Room light and stray laser light must stay out of the gaps between a flow cell and its six detectors. Design the cover over the cell; 600 a year.

Datum: plate surface z = 0, on the cell's axis. The laser travels along +x at z = 27.

- Cell: x = -15 to 8, y = ±8, front corners R4.5, top z = 44, with an M3 thread at (-10,0). A beam tube and two hose fittings meet its back face, which must stay free.
- Top fitting: hexagon 7.9 across flats, from z = 45.5, on the axis.
- Fluorescence leaves at ±50 and ±130 degrees in cones of 15 degrees half-angle; detector faces stand 18 from the axis.
- Scatter leaves at 0 and 90 degrees, 5 mm wide; lens snouts stand 19.3 from the axis.
- Cell screws at (0,±12.5), heads up to z = 8.5. A 2.5 mm hexagon key must reach them with the cover on, and so must a lever's 2 mm pins at (-11,±5.5) in the cell's top.

Black acetal soaks up stray light and mills cleanly, and 600 a year doesn't ask for a mould with six side cores. The cover is a block with a pocket for the cell, 0.4 mm clear, open below and behind, with a roof 2 thick. One M3 screw holds it to the cell.

Its outside follows the detectors: flats at 17.6 from the axis for fluorescence and faces at 19 for scatter leave gaps of only 0.4 and 0.3. The fluorescence holes are 9.5 mm, which at 17.6 is just the 15 degree cone. The scatter holes are 5.

Alignment happens with the cover on, so light conditions stay close to those in use. Key shafts of 4.2 mm run down to the cell's screws. One of them crosses the side scatter's path, so their tops are threaded M5 and shut by screws afterwards. The lever's pins pass 2.8 mm holes. The bottom edge is at z = 9, 0.5 above the screw heads, and a 10 mm hole clears the fitting's hexagon.

The part in FreeCAD (millimetres):

```python
"""Light cover. Keeps stray light out of the detectors' paths."""

import FreeCAD as App
import Part
from FreeCAD import Vector

UP = Vector(0, 0, 1)
PITCH = {2.5: 0.45, 3: 0.5, 4: 0.7, 5: 0.8, 6: 1, 6.35: 0.907, 12: 1}
BEAM = 27
CELL_BACK = -15
CELL_H = 44
CELL_W = 16
CELL_R = 4.5
CELL_SCREWS = [(0, -12.5), (0, 12.5)]
CELL_JIG = [(-11, -5.5), (-11, 5.5)]
JIG_D = 2
KEY_D = 5
KEY_TAP = 10
HOOD_R, HOOD_W, HOOD_LOW, HOOD_T, HOOD_PLAY, HOOD_SCREW, ELBOW_HOLE, LIGHT_PATH, SCATTER_PATH = 17.6, 38, 9, 2, 0.4, (-10, 0), 10, 9.5, 5  # light cover
DETECTOR_ANGLES = (-130, -50, 50, 130)


def block(x0, x1, y0, y1, z0, z1):
    return Part.makeBox(x1 - x0, y1 - y0, z1 - z0, Vector(x0, y0, z0))


def rod(d, place, z0, z1):
    return Part.makeCylinder(d / 2, z1 - z0, Vector(*place, z0))


def path(d, x0, x1, angle):
    """A level bore at beam height, turned about the cell's axis."""
    bore = Part.makeCylinder(d / 2, x1 - x0, Vector(x0, 0, BEAM), Vector(1, 0, 0))
    return bore.rotated(Vector(0, 0, 0), UP, angle)


def hood_room():
    front = CELL_W / 2 + HOOD_PLAY
    room = block(2 * CELL_BACK, front, -front, front, 0, CELL_H)
    # the two upright edges at the front
    corners = [e for e in room.Edges if e.CenterOfMass.x > 0 and abs(e.CenterOfMass.y) > 1]
    return room.makeFillet(CELL_R + HOOD_PLAY, corners)


top = CELL_H + HOOD_T
body = block(CELL_BACK - 1, HOOD_W / 2, -HOOD_W / 2, HOOD_W / 2, HOOD_LOW, top)

cuts = [hood_room()]
for a in DETECTOR_ANGLES:
    flat = block(HOOD_R, 2 * HOOD_R, -HOOD_W, HOOD_W, BEAM - HOOD_W, BEAM + HOOD_W)
    cuts.append(flat.rotated(Vector(0, 0, 0), UP, a))
    cuts.append(path(LIGHT_PATH, 0, HOOD_R, a))
for a in (0, 90):
    cuts.append(path(SCATTER_PATH, HOOD_W / 2 - HOOD_R, HOOD_W / 2, a))
cuts.append(rod(ELBOW_HOLE, (0, 0), CELL_H - HOOD_T, top))
cuts.append(rod(3.4, HOOD_SCREW, CELL_H - HOOD_T, top))
for c in CELL_JIG:
    cuts.append(rod(JIG_D + 0.8, c, CELL_H - HOOD_T, top))
for c in CELL_SCREWS:  # keyholes, each shut by a screw
    cuts.append(rod(KEY_D, c, top - KEY_TAP, top))
    cuts.append(rod(KEY_D - PITCH[KEY_D], c, top - CELL_H, top))

for tool in cuts:
    body = body.cut(tool)

result = body.removeSplitter()
Part.show(result)
```
